- Lower half of a pump casing that the water's swirl turns by 180° when the motor reverses, so that the jet leaves on the other side.
- Datum: pump axis, and the top of the deck below.
- It turns on a fixed acetal ring of 30 mm radius, whose top is at 7 mm, and stands on a collar 1 mm high, 33 mm in radius.
- Impeller: 44 mm across, from 8 to 28 mm height, running both ways.
- Upper half: joint at 19 mm; outline 39.5 mm in radius with a nozzle 33 mm wide, ending at 54 mm radius. Four 2.9 x 9.5 mm screws through 2.5 mm flanges at 44.6 mm radius (30, 150, 230, 310° from +x, nozzle at 90°), with 5.2 x 0.9 mm spigots round them.
- Two blocks, up to 10 mm high, stop the nozzle's flank at either end.
- The outlet beyond the nozzle has its sill at 9.4 mm.
- 60,000 a year, in chlorinated water.

The casing has to turn on very little torque and pump equally well both ways. A spiral would favour one direction, so the chamber is round, 37 mm in radius, and symmetrical about the nozzle.

I mould it in ABS, which runs wet on the acetal ring. A neck reaches down to the collar and surrounds the ring with about 0.3 mm of play a side, over some 5 mm of height. That guides the casing and keeps leakage low. The chamber's floor is level with the ring's top, at 7 mm.

A floor at 7 mm would send the bottom of the jet against the outlet's sill. So it rises by 2.5 mm between 34 and 46 mm from the axis, to 9.5 mm, just above the sill. The underside is hollowed to match, so the wall stays even.

Four 8 mm bosses take the screws, 8.3 mm deep, with recesses that centre the upper half. Chamber, recesses and screw holes draw up through the joint face; the outside, the neck's bore and the hollow under the nozzle draw downward.

The model, in build123d:

```python
"""Lower volute. The origin is on the pump axis, 110 mm below the top of the deck: z = 110 here is height 0 in the brief."""

from functools import cache
from math import cos, radians, sin, tan
from build123d import *

WALL, THIN_WALL, RIB = 3, 2.5, 2
DRAFT, RIB_DRAFT = 1, 0.5
PILOT = 2.45
BOSS = 7
RING_R = 30
VOLUTE_R = 39.5
VOLUTE_Z = 114.5
VOLUTE_SPLIT_Z = 129
NOZZLE_W = 33
NOZZLE_R = 54
VOLUTE_EAR_R = 44.6
VOLUTE_EARS = (30, 150, 230, 310)
VOLUTE_FOOT_Z = 111  # the volute's neck reaches down to here, round the inlet ring
NOZZLE_FLOOR_Z, NOZZLE_RAMP = 119.5, (34, 46)  # along this stretch the nozzle's floor rises, so that the jet clears the sill of the head's outlet


def polar(radius, angle):
    return radius * cos(radians(angle)), radius * sin(radians(angle))


def turned_to(angles, radius=0, z=0):
    """Places round the z axis, each with its x pointing outward."""
    return [Rot(0, 0, angle) * Pos(radius, 0, z) for angle in angles]


VOLUTE_SCREWS = [polar(VOLUTE_EAR_R, angle) for angle in VOLUTE_EARS]


def drafted(sketch, z0, z1, angle=DRAFT):
    """The outline at height z0, drawn out to z1; it narrows on the way by the draft angle."""
    with BuildPart() as prism:
        extrude(sketch, amount=abs(z1 - z0), dir=(0, 0, 1 if z1 > z0 else -1))
        if angle:
            draft([side for side in prism.faces() if abs(side.normal_at().Z) < 0.5], Plane.XY, angle if z1 > z0 else -angle)
    return prism.part.moved(Location((0, 0, z0)))


def turned(*points):
    """The (radius, z) outline, revolved about z."""
    with BuildPart() as body:
        with BuildSketch(Plane.XZ):
            with BuildLine():
                Polyline(*points, close=True)
            make_face()
        revolve(axis=Axis.Z)
    return body.part


def peg(d, z0, z1, angle=DRAFT):
    """A boss or core pin that is d across at z0 and narrows toward z1."""
    return turned((0, z0), (d / 2, z0), (d / 2 - abs(z1 - z0) * tan(radians(angle)), z1), (0, z1))


def bore(d, z0, z1, lead=0.4, angle=RIB_DRAFT):
    """A hole from its mouth at z0 to z1, with a lead-in; a seat that grips has no draft angle."""
    end = d / 2 - abs(z1 - z0) * tan(radians(angle))
    return turned((0, z0), (d / 2 + lead, z0), (d / 2, z0 + (lead if z1 > z0 else -lead)), (end, z1), (0, z1))


def oblong(width, length, radius=0, at=(0, 0)):
    with BuildSketch() as outline:
        with Locations(at):
            RectangleRounded(width, length, radius) if radius else Rectangle(width, length)
    return outline.sketch


def across(points, width):
    """The (y, z) outline, drawn out along x to both sides."""
    with BuildPart() as prism:
        with BuildSketch(Plane.YZ):
            with BuildLine():
                Polyline(*points, close=True)
            make_face()
        extrude(amount=width / 2, both=True)
    return prism.part


def volute_plan(inset):
    """A teardrop with its nozzle on +y, set in by inset; set in, it runs out through the nozzle's mouth."""
    half, reach = NOZZLE_W / 2 - inset, NOZZLE_R + 4 * bool(inset)
    with BuildSketch() as outline:
        Circle(VOLUTE_R - inset)
        Rectangle(2 * half, reach + 5, align=(Align.CENTER, Align.MIN))
        Circle(reach, mode=Mode.INTERSECT)
        fillet([v for v in outline.vertices() if 10 < v.Y < VOLUTE_R], 15 + inset)
    return outline.sketch


def volute_ears(width, z1):
    """The flanges or ribs that tie the screw bosses to the wall, from the joint face to z1."""
    with BuildPart() as ears:
        with Locations(*turned_to(VOLUTE_EARS, VOLUTE_EAR_R - 3.3)):
            add(drafted(oblong(6.6, width), VOLUTE_SPLIT_Z, z1))
    return ears.part


def nozzle_ramp(foot, width):
    """The wedge by which the nozzle's floor rises, standing on z = foot."""
    (start, end), out, top = NOZZLE_RAMP, NOZZLE_R + 10, foot + NOZZLE_FLOOR_Z - VOLUTE_Z - THIN_WALL
    return across([(start, foot), (end, top), (out, top), (out, foot)], width)


def volute_chamber():
    """The hollow of the lower half."""
    floor = VOLUTE_Z + THIN_WALL
    with BuildPart() as chamber:
        add(drafted(volute_plan(THIN_WALL), VOLUTE_SPLIT_Z + 1, floor))
        add(nozzle_ramp(floor, 2 * VOLUTE_R), mode=Mode.SUBTRACT)
    return chamber.part


@cache
def make_lower_volute():
    with BuildPart() as volute:
        add(drafted(volute_plan(0), VOLUTE_SPLIT_Z, VOLUTE_Z))
        add(peg(2 * RING_R + 6, VOLUTE_Z, VOLUTE_FOOT_Z))
        add(volute_ears(RIB + 0.2, VOLUTE_SPLIT_Z - 9.5))
        with Locations(*VOLUTE_SCREWS):
            add(peg(BOSS + 1, VOLUTE_SPLIT_Z, VOLUTE_SPLIT_Z - 10))
            add(bore(PILOT, VOLUTE_SPLIT_Z, VOLUTE_SPLIT_Z - 8.3), mode=Mode.SUBTRACT)
            add(peg(5.4, VOLUTE_SPLIT_Z, VOLUTE_SPLIT_Z - 1, 8), mode=Mode.SUBTRACT)
        add(volute_chamber(), mode=Mode.SUBTRACT)
        add(nozzle_ramp(VOLUTE_Z, NOZZLE_W - 2 * WALL), mode=Mode.SUBTRACT)
        add(bore(2 * RING_R + 0.7, VOLUTE_FOOT_Z, VOLUTE_Z + WALL, angle=0.6), mode=Mode.SUBTRACT)
    return volute.part


result = make_lower_volute()
```
